Front half of a reception robot's head, with eyes, nose and mouth.

- Datum: where the nodding axis crosses the neck's axis; x to the side, y to the back, z up.
- The rear half meets it at y 3. A cap covers the top from z 148.
- A plate at z 34, carried by the neck, holds this shell up, with 2.9 mm screws from above at x ±52, y −21.
- Two egg-shaped lit eyes, 54 × 62 mm and 9 deep, sit at x ±39, y −74.5, z 91, turned 21° outward and 6° down. They go in from behind.
- Ear discs, 56 mm across, come through the sides at y 3, z 97. Rings of 88 mm lie round them at x ±88.
- The fixed collar at the neck is 66 mm across; the head nods 15° each way, driven by up to 5 N m.
- 20 N may push the head's top. 120 a year.

Eyes, ears and screw lugs all point in different directions. A mould would need a slide for each, which 120 heads a year can't repay. So the shell is sintered in PA12, then filled and painted, with walls of 2.5 mm.

Each eye sits in a sleeve 2.35 mm thick and 9 mm deep, with 0.15 mm of play all round. The sleeve holds the eye's angle while the glue sets. At the ears the wall is 4 mm, with a flat seat 88.4 mm wide for the ring and a 56.4 mm hole for the disc. Above the seat, where the skin stands further out, a web of only 1.3 mm joins the two; a sintered wall needs about 1 mm. The seam runs through the middle of both, so the discs are caught between the halves.

Two lugs, 12 mm thick, hang from the plate, with 2.3 mm pilots 8 mm deep. The neck opening is 82 mm, 8 mm clear of the collar all round; a nod of 15° brings its edge about 5 mm closer, which leaves 3 mm. An opening of 78 mm would keep under 1 mm, which play in the screw holes, sintering and paint can use up. The rear half's designer is asked for the same 82 mm: at 78 mm its edge would come within little over 1 mm of the collar as the face looks up, and stand 2 mm proud at the seam. The gap also opens to 12 mm or more at the front as the face looks up, so a child's finger can get in and be nipped as the head bows, with up to 500 N: the edge closes sideways on the collar's rim, only 10 mm below the axis (5 N m at 10 mm). The designer of the nod's drive is asked to limit it to 0.5 N m while the head moves, and the robot must not meet people before that is set. This leaves at most 50 N; to hold a head of about 0.8 kg at 15° takes only some 0.2 N m. Once the head stands where it was sent, the drive must hold it with the full 5 N m, since 20 N at the top, 230 mm above the axis, asks for 4.6 N m, or 4.8 N m with the head's own weight. Pushed during a nod, the head gives way until its edge lies on the collar; a trial with 20 N must show that the edge bears it. The mouth is a curved slit, 33 mm wide.

CAD program (FreeCAD, mm):

```python
"""Face shell. z counts up from the floor; the brief's datum, on the nodding axis, lies at z 1197 (NOD_Z)."""

import math
import FreeCAD as App
import Part
from FreeCAD import Vector


def quad(x, y, x0=0, y0=0):
    return [(x0 + i * x, y0 + k * y) for i in (-1, 1) for k in (-1, 1)]


def polar(radius, degrees):
    return radius * math.cos(math.radians(degrees)), radius * math.sin(math.radians(degrees))


def circle_of(d, count, start=45):
    return [polar(d / 2, start + 360 * k / count) for k in range(count)]


NOD_Z = 1197
THIN = 2
WALL = 2.5
SEAM = 0.5
SLIP = 0.3
PILOT = {2.2: 1.75, 2.9: 2.3}  # for thread-forming screws
HEAD_MID, HEAD_TOP, HEAD_MOUTH = 3, 1349, 82  # the seam, the rim under the cap, the opening round the collar (3 mm clear of it at full nod)
HEAD = [(z, 0, half, front, back, HEAD_MID, 2.1, 2.1) for z, half, front, back in [
    (1179, 31, -34, 33), (1190, 46, -50, 47), (1200, 57, -60, 58), (1220, 73, -74, 74), (1240, 85, -81, 85), (1270, 93, -86, 93), (1300, 95, -89, 96), (1325, 94, -90, 95), (HEAD_TOP, 91, -89, 91)]]
NOSE = [(z, 0, half, front, -70, -78, 1.7, 2) for z, half, front in [(1238, 3, -79.5), (1242, 8, -85), (1247, 9, -88), (1258, 8, -88), (1275, 6, -88), (1295, 4, -87.5)]]
MOUTH_Z, MOUTH_W, MOUTH_H = 1227, 33, 7
EYE_AT = (39, -74.5, 1288)
EYE_YAW = 21
EYE_DIP = 6
EYE_W = 54
EYE_H = 62
EYE_T = 9
EAR_Z = 1294
EAR_SEAT = 88
EAR_D = 88
EAR_DISC = 56
YOKE_IN = 32
HEAD_PLATE_Z = NOD_Z + YOKE_IN + THIN
HEAD_SCREWS = quad(52, 24, 0, HEAD_MID)


def eye_frame(side):
    x, y, z = EYE_AT
    turn = App.Rotation(Vector(0, 0, 1), side * EYE_YAW) * App.Rotation(Vector(1, 0, 0), 90 + EYE_DIP)
    return App.Placement(Vector(side * x, y, z), turn)


def sums(steps):
    """The running totals of the steps, from 0."""
    marks = [0]
    for step in steps:
        marks.append(marks[-1] + step)
    return marks


def eased(rows, count=240):
    """Many rows at even steps, on curves that pass through the given ones and never overshoot them."""
    steps = [math.hypot(b[0] - a[0], max(abs(v - u) for u, v in zip(a[1:5], b[1:5]))) for a, b in zip(rows, rows[1:])]
    rates = [[(v - u) / h for u, v in zip(a, b)] for a, b, h in zip(rows, rows[1:], steps)]
    slopes = [rates[0], *([2 * p * q / (p + q) if p * q > 0 else 0 for p, q in zip(a, b)] for a, b in zip(rates, rates[1:])), rates[-1]]
    marks, out = sums(steps), []
    for i in range(count + 1):
        s = marks[-1] * i / count
        k = min(sum(m <= s for m in marks), len(steps)) - 1
        t, h = (s - marks[k]) / steps[k], steps[k]
        out.append([(1 + 2 * t) * (1 - t) ** 2 * a + t * (1 - t) ** 2 * h * p + t * t * (3 - 2 * t) * b + t * t * (t - 1) * h * q for a, b, p, q in zip(rows[k], rows[k + 1], slopes[k], slopes[k + 1])])
    return out


def between(fine, z):
    """The row at height z; past the ends the last slope runs on."""
    k = min(max(sum(r[0] < z for r in fine), 1), len(fine) - 1)
    a, b = fine[k - 1], fine[k]
    return [u + (v - u) * (z - a[0]) / (b[0] - a[0]) for u, v in zip(a, b)]


def inset(fine, z, wall):
    """The row at height z of the surface that lies wall inside the skin."""
    near = [(between(fine, z + up), across) for across, up in (polar(wall, a) for a in range(-88, 89, 4))]
    left, right = -min(r[2] - r[1] - d for r, d in near), min(r[1] + r[2] - d for r, d in near)
    return [z, (left + right) / 2, (right - left) / 2, -min(-r[3] - d for r, d in near), min(r[4] - d for r, d in near), *between(fine, z)[5:]]


def spline(points, start, end):
    """The cubic curve through the points, one unit of parameter apart, with the given derivatives at its ends."""
    second, last_but_one = points[0] + start * (1 / 3), points[-1] - end * (1 / 3)
    rest = [p * 12 for p in points[1:-1]]
    rest[0] = rest[0] - second * 3
    rest[-1] = rest[-1] - last_but_one * 3
    diagonal = [7.0] + [8.0] * (len(rest) - 2) + [7.0]
    for i in range(1, len(rest)):
        ratio = 2 / diagonal[i - 1]
        diagonal[i] -= 2 * ratio
        rest[i] = rest[i] - rest[i - 1] * ratio
    rest[-1] = rest[-1] * (1 / diagonal[-1])
    for i in range(len(rest) - 2, -1, -1):
        rest[i] = (rest[i] - rest[i + 1] * 2) * (1 / diagonal[i])
    curve = Part.BSplineCurve()
    curve.buildFromPolesMultsKnots(
        [points[0], second, *rest, last_but_one, points[-1]],
        [4] + [1] * (len(points) - 2) + [4],
        [float(k) for k in range(len(points))], False, 3)
    return curve.toShape()


def half_section(row, side):
    """Thirteen points at even steps round the front (side -1) or back of a row, and the curve through them."""
    z, x, half, front, back, mid, *full = row
    deep, n = (back if side > 0 else front) - mid, full[side > 0]
    turns = [(math.copysign(abs(c) ** (2 / n), c), round(s, 9) ** (2 / n)) for c, s in (polar(1, 0.9 * k) for k in range(201))]
    fine = [Vector(x + half * c, mid + deep * s, z) for c, s in turns]
    run = sums((b - a).Length for a, b in zip(fine, fine[1:]))
    points = [fine[0]]
    for k in range(1, 12):
        s = run[-1] * k / 12
        i = sum(r <= s for r in run) - 1
        points.append(fine[i] + (fine[i + 1] - fine[i]) * ((s - run[i]) / (run[i + 1] - run[i])))
    points.append(fine[-1])
    way = Vector(0, side * run[-1] / 12, 0)
    return spline(points, way, way * -1)


def levels(rows, wall=0, count=20):
    fine = eased(rows)
    if wall:
        low, high = rows[0][0] - 1, rows[-1][0] + 1
        fine = eased([inset(fine, z, wall) for z in (low, *(r[0] for r in fine[2:-2:4]), high)])
    return fine[::len(fine) // count]


def body(rows, wall=0, count=20):
    """The smooth solid through the rows. With wall: the room inside it, which runs out of both ends."""
    wires = [Part.Wire([half_section(row, side) for side in (-1, 1)]) for row in levels(rows, wall, count)]
    return Part.makeLoft(wires, True, False, False, 8)


def slab(x=(-500, 500), y=(-500, 500), z=(-100, 1500)):
    return Part.makeBox(abs(x[1] - x[0]), abs(y[1] - y[0]), abs(z[1] - z[0]), Vector(min(x), min(y), min(z)))


def side_of(y, side):
    """All that lies in front of a seam at y (side -1), or behind it."""
    return slab(y=(y + side * SEAM / 2, side * 500))


def pegs(places, d, depth, over=0):
    """Cylinders that run depth in from each place, and start over above it."""
    return [Part.makeCylinder(d / 2, depth + over, Vector(0, 0, -depth)).transformed(place.toMatrix()) for place in places]


def egg(grow=0):
    """The outline of an eye."""
    wide, high = EYE_W / 2 + grow, EYE_H / 2 + grow
    curve = Part.BSplineCurve()
    curve.interpolate(Points=[Vector(wide * c * (1 - 0.1 * s), high * s, 0) for c, s in circle_of(2, 12, -90)], PeriodicFlag=True)
    return Part.Face(Part.Wire([curve.toShape()]))


def egg_prism(frame, grow, low, high):
    prism = egg(grow).translated(Vector(0, 0, low)).extrude(Vector(0, 0, high - low))
    return prism.transformed(frame.toMatrix())


EARS = [App.Placement(Vector(side * EAR_SEAT, HEAD_MID, EAR_Z), App.Rotation(Vector(0, 0, 1), Vector(side, 0, 0))) for side in (-1, 1)]
EAR_WALL = 4
side = -1

screws = [(x, y) for x, y in HEAD_SCREWS if (y - HEAD_MID) * side > 0]
lugs = [slab((x - math.copysign(7, x), 2 * x), (y - 6, y + 6), (HEAD_PLATE_Z - 12, HEAD_PLATE_Z)) for x, y in screws]
eyes = [eye_frame(k) for k in (-1, 1)]

half = body(HEAD)
half = half.fuse(pegs(EARS, EAR_D + 3, EAR_WALL + 4))
half = half.fuse(body(NOSE, count=10))
room = body(HEAD, WALL).cut(lugs + pegs(EARS, EAR_D + 3, EAR_WALL, 20) + [egg_prism(frame, WALL, -EYE_T, 20) for frame in eyes])
half = half.cut(room)
half = half.common(side_of(HEAD_MID, side))
half = half.cut(pegs(EARS, EAR_D + 0.4, 0, 20))
half = half.cut(pegs(EARS, EAR_DISC + 0.4, EAR_WALL + 1))
half = half.cut(Part.makeCylinder(HEAD_MOUTH / 2, 20, Vector(0, 0, HEAD[0][0] - 1)))
half = half.cut([Part.makeCylinder(PILOT[2.9] / 2, 8, Vector(x, y, HEAD_PLATE_Z - 8)) for x, y in screws])
half = half.cut([egg_prism(frame, SLIP / 2, -EYE_T - 1, 25) for frame in eyes])

lips = [
    Part.Arc(Vector(-MOUTH_W / 2, -60, MOUTH_Z), Vector(0, -60, MOUTH_Z - dip), Vector(MOUTH_W / 2, -60, MOUTH_Z)).toShape()
    for dip in (MOUTH_H * 0.25, MOUTH_H)]
half = half.cut(Part.Face(Part.Wire(lips)).extrude(Vector(0, -30, 0)))

result = half.removeSplitter()
Part.show(result)
```
